The carriage of a small stacker is lowered into its mast from above. Design the piece that then closes the mast's top; it must come off again for service. 1,000 a year.

Datum: top of the mast (z = 0), centre line, body's rear face (y = 0, the body toward -y).
- The frame offers M10 threads at x = ±280, y = -25 and -60.
- Two M6 rubber buffers hang below at x = ±200, y = -49. The ram ends its own stroke just as the 76 kg carriage touches them, so they only catch it coasting at 0.1 m/s.
- The chain guard, 170 wide, bears on a face at y = 0 and takes two M5 screws at x = ±72.
- The console's roof is held from below by two M5 screws at x = ±150, y = -40. Its position varies by 1.5 mm. The roof's top is at z = 25, and it needs 15 mm standoffs, 7.1 mm in diameter.
- Outboard of x = ±215, the skin's inner face is at y = -2.

The coasting carriage brings only 0.5 x 76 x 0.1² = 0.4 J, so stiffness is no issue and a flat bar will do. The standoffs fix its thickness at 25 - 15 = 10 mm, which is also enough edge to tap M5 into for the guard.

The bar is laser-cut from S355, 610 mm long, and drilled, counterbored and tapped in a jig. Four 11 mm holes take the M10 screws. The buffers screw straight into M6 threads.

The rear edge has two levels. Over the middle 170 mm it reaches y = 0, where the guard bears on it. Outboard of x = ±95 it steps back to y = -2, behind the skin.

The console's holes are 9 mm for M5 screws. That gives 2 mm of float all round, so the roof finds its own place before it is tightened. Thick washers bridge the holes from below. The standoffs are 1.9 mm smaller than the holes, so without support on top the screws would draw them in and pull the roof down. Each of these two holes therefore has a recess in its top, 20 mm wide and 2 mm deep, for a second thick washer, 5.3 x 15 x 2, under the standoff. This washer lies flush, so the roof keeps its height, and its 2.5 mm of room all round exceeds the screw's float. Grease holds it to the standoff while the roof is lowered.

CAD program (FreeCAD, mm):

```python
"""Top bar. Closes the channels once the carriage is in, and carries its top buffers, the mast guard and the console's roof."""

import math
import FreeCAD as App
import Part
from FreeCAD import Vector

SKIN = 2
ROOF_SCREW_X = 150
ROOF_SCREW_Y = -40
ROOF_HOLE = 9
ROOF_RECESS, ROOF_RECESS_DEEP = 20, 2  # takes a thick washer, 5.3 x 15 x 2, which keeps the standoff out of the hole
HEAVY, LIGHT = 20, 10  # plate thicknesses
REAR = -SKIN
MAST_Y = -49
TOP_BAR_HALF, TOP_BAR_FRONT = 305, -80
TOP_BAR_BOLTS = [(side * 280, y) for side in (1, -1) for y in (-25, -60)]
GUARD_HALF = 85
GUARD_SCREW_X = 72
CHEEK_X = 190
PITCH = {3: 0.5, 4: 0.7, 5: 0.8, 6: 1, 8: 1.25, 10: 1.5, 12: 1.75}  # ISO 261
CLEAR = {3: 3.4, 4: 4.5, 5: 5.5, 6: 6.6, 8: 9, 10: 11, 12: 13.5}  # ISO 273
SIDES = (1, -1)
Y = Vector(0, 1, 0)


def symmetric(*corners):
    """A polygon from the corners of its right half."""
    points = [Vector(x, y, 0) for x, y in corners]
    points += [Vector(-x, y, 0) for x, y in reversed(corners) if x]
    return Part.Face(Part.makePolygon(points + points[:1]))


def tapped(d, depth, at, way):
    """A hole from a point, running that way down to its drill's point; it runs on at its core size for three pitches."""
    end, r = depth + 3 * PITCH[d], (d - PITCH[d]) / 2
    thread = Part.makeCylinder(d / 2, depth, at, way)
    core = Part.makeCylinder(r, end - depth, at + way * depth, way)
    point = Part.makeCone(r, 0, r / math.tan(math.radians(59)), at + way * end, way)
    return thread.fuse([core, point])


def both(*points):
    """The points, and their images on the left."""
    return [(side * x, *rest) for side in SIDES for x, *rest in points]


ROOF_SCREWS = both((ROOF_SCREW_X, ROOF_SCREW_Y))

bar = symmetric((GUARD_HALF, 0), (GUARD_HALF + LIGHT, REAR), (TOP_BAR_HALF, REAR), (TOP_BAR_HALF, TOP_BAR_FRONT))
bar = bar.extrude(Vector(0, 0, LIGHT))
ends = [e for e in bar.Edges
        if e.BoundBox.ZLength > LIGHT / 2 and abs(abs(e.CenterOfMass.x) - TOP_BAR_HALF) < 0.01]
bar = bar.makeFillet(5, ends)

holes = []
for d, places in ((CLEAR[10], TOP_BAR_BOLTS), (ROOF_HOLE, ROOF_SCREWS), (6, both((CHEEK_X + HEAVY / 2, MAST_Y)))):
    for x, y in places:
        holes.append(Part.makeCylinder(d / 2, LIGHT + 2, Vector(x, y, -1)))
bar = bar.cut(holes)

recesses = [Part.makeCylinder(ROOF_RECESS / 2, ROOF_RECESS_DEEP + 1, Vector(x, y, LIGHT - ROOF_RECESS_DEEP))
            for x, y in ROOF_SCREWS]
bar = bar.cut(recesses)

for at in both((GUARD_SCREW_X, 0, LIGHT / 2)):
    bar = bar.cut(tapped(5, 12, Vector(*at), -Y))

result = bar.removeSplitter()
Part.show(result)
```
